Along the front half of each side of a cargo deck runs a rail, 400 a year, that people lean on with up to 500 N, that straps are tied to, and that carries the foot and latch of a folding portal's stay. From the front face of the 40 mm square stub at its rear end, a 20 mm square post supports it from below at 570 mm, strap lugs sit on both its sides at 520 mm, the stay's foot stands on it from 174 to 214 mm, and the latch, 20 mm wide, is held by two M5 screws from below at 120 and 164 mm. Post and latch faces are 20 mm apart in height, and the rail should reach some way past the post.

The faces for post and latch are 20 mm apart, and latch and post are 20 mm wide, so a 20 mm square tube fits them all without packing. I saw it square from S235 with a wall of 1.5 mm, 655 mm long, which carries it 85 mm past the post.

The latch's screws pass right through. Tightened on a hollow tube they would crush it, so the holes are 10.2 mm in both walls and take sleeves of 10 mm that are welded in.

Those holes make the weakest section. With 500 N right at the hole 164 mm from the stub, the moment is 58 N m. Without counting the sleeve, about 320 mm³ remain, so the stress is 182 MPa against a yield of 235 MPa. At mid-span, where the tube is whole, it is 122 MPa.

The part in build123d (millimetres):

```python
"""Front rail. It lies along z, with the origin at its mid-length: the stub's front face is at z = 327.5, and +y is up."""

import math
from functools import cache
from build123d import *

HULL_X = 300
HULL_TOP = 545
TUBE, TUBE_WALL, TUBE_R = 40, 1.5, 3
LEDGE_X = HULL_X + TUBE
PLATE_T, PAD_T = 3, 6
DECK_W = 1150
DECK_L = 1500
DECK_Z = 745
WELL_T = 1
EDGE_X = (DECK_W - TUBE) / 2
EDGE_Y = (DECK_L - TUBE) / 2
FLOOR_Z = HULL_TOP
FLOOR_TOP = FLOOR_Z + WELL_T
GANTRY_X = 547  # the plane of rails and gantry posts
RAIL = 20
RAIL_Z = 850
RAIL_END = 675
HATCH_RIB = 20
BUMPER_W, BUMPER_LEAN, BUMPER_Y, BUMPER_Z = 900, 15, -748, 296
BAR = 25
CHEEK_T = 4
POST_WALL = 2
CAP_Z = 865
PIVOT_Z = 905
GANTRY_Z = 1300
BAR_Z = GANTRY_Z - TUBE / 2
EAR_X = {1: 10, -1: 6}
FORK_BELOW = 20
STAY, STAY_LEAN, STAY_PIN, STAY_NOSE = 15, 33, (-36, 1138), 10
FOOT = (40, 25, 4)
FOOT_Y = -194
LATCH_L = 60
LATCH_Y = FOOT_Y + 2 + LATCH_L / 2
LATCH_SCREWS = (-22, 22)
SLEEVES = {"Rail sleeve": (10, 2, RAIL), "Stay sleeve": (10, 1.5, STAY), "Hinge sleeve": (16, 2.5, 2 * EAR_X[1])}  # diameter, wall, length
RAIL_SLEEVE_HOLE, STAY_SLEEVE_HOLE = (SLEEVES[name][0] + 0.2 for name in ("Rail sleeve", "Stay sleeve"))
STAY_RISE = STAY_PIN[1] - RAIL_Z - FOOT[2]
STAY_L = STAY_RISE / math.cos(math.radians(STAY_LEAN)) + STAY_NOSE
LEAN = math.radians(BUMPER_LEAN)
CHEEK_REAR_Y = -505
ARM_Z, STRUT_Z = 444, BUMPER_Z - 3
BARS_BACK = lambda z: BUMPER_Y + BAR / 2 / math.cos(LEAN) + (z - BUMPER_Z) * math.tan(LEAN)
TUBES = {
    "Hull tube": (TUBE, TUBE_WALL, 2 * LEDGE_X, 0, 0),
    "Hatch rib": (HATCH_RIB, 2, 520, 0, 0),
    "Deck side": (TUBE, TUBE_WALL, 2 * EDGE_Y, -45, 45),
    "Deck end": (TUBE, TUBE_WALL, 2 * EDGE_X, -45, 45),
    "Outrigger": (TUBE, TUBE_WALL, EDGE_X - TUBE / 2 - HULL_X, 0, 0),
    "Upright": (TUBE, TUBE_WALL, DECK_Z - TUBE - FLOOR_TOP - PAD_T, 0, 0),
    "Stub": (TUBE, POST_WALL, CAP_Z - PLATE_T - DECK_Z, 0, 0),
    "Front rail": (RAIL, TUBE_WALL, RAIL_END - TUBE / 2, 0, 0),
    "Rear rail": (RAIL, TUBE_WALL, RAIL_END - TUBE / 2, 0, 0),
    "Rail post": (RAIL, TUBE_WALL, RAIL_Z - RAIL - DECK_Z - PLATE_T, 0, 0),
    "Bumper bar": (BAR, TUBE_WALL, BUMPER_W - 2 * CHEEK_T, 0, 0),
    "Bumper arm": (TUBE, TUBE_WALL, CHEEK_REAR_Y - BARS_BACK(ARM_Z), BUMPER_LEAN, 0),
    "Bumper strut": (BAR, TUBE_WALL, CHEEK_REAR_Y - BARS_BACK(STRUT_Z), BUMPER_LEAN, 0),
    "Gantry post": (TUBE, POST_WALL, BAR_Z - PIVOT_Z + FORK_BELOW, 0, 45),
    "Crossbar": (TUBE, TUBE_WALL, 2 * GANTRY_X, -45, 45),
    "Stay": (STAY, TUBE_WALL, STAY_L, STAY_LEAN, 0),
}
TUBES["Rear deck end"], TUBES["Cable post"] = TUBES["Deck end"], TUBES["Gantry post"]


def holes(spots, d, plane=Plane.XY):
    with BuildSketch() as circles:
        with Locations(*spots):
            Circle(d / 2)
    return plane * circles.sketch


def sawn(name):
    """A square tube about the z axis, cut to its length and mitres."""
    side, wall, length, start, end = TUBES[name]
    with BuildPart() as tube:
        with BuildSketch():
            RectangleRounded(side, side, TUBE_R)
            RectangleRounded(side - 2 * wall, side - 2 * wall, TUBE_R - wall, mode=Mode.SUBTRACT)
        extrude(amount=length / 2 + side, both=True)
        for z, mitre, keep in ((-length / 2, start, Keep.TOP), (length / 2, end, Keep.BOTTOM)):
            split(bisect_by=Plane((0, 0, z), z_dir=(-math.tan(math.radians(mitre)), 0, 1)), keep=keep)
    return tube.part


LATCH_HOLES = [LATCH_Y + y + (RAIL_END + TUBE / 2) / 2 for y in LATCH_SCREWS]


@cache
def make_front_rail():
    with BuildPart() as rail:
        add(sawn("Front rail"))
        extrude(holes([(0, z) for z in LATCH_HOLES], RAIL_SLEEVE_HOLE, Plane.XZ), amount=RAIL, both=True, mode=Mode.SUBTRACT)
    return rail.part


result = make_front_rail()
```
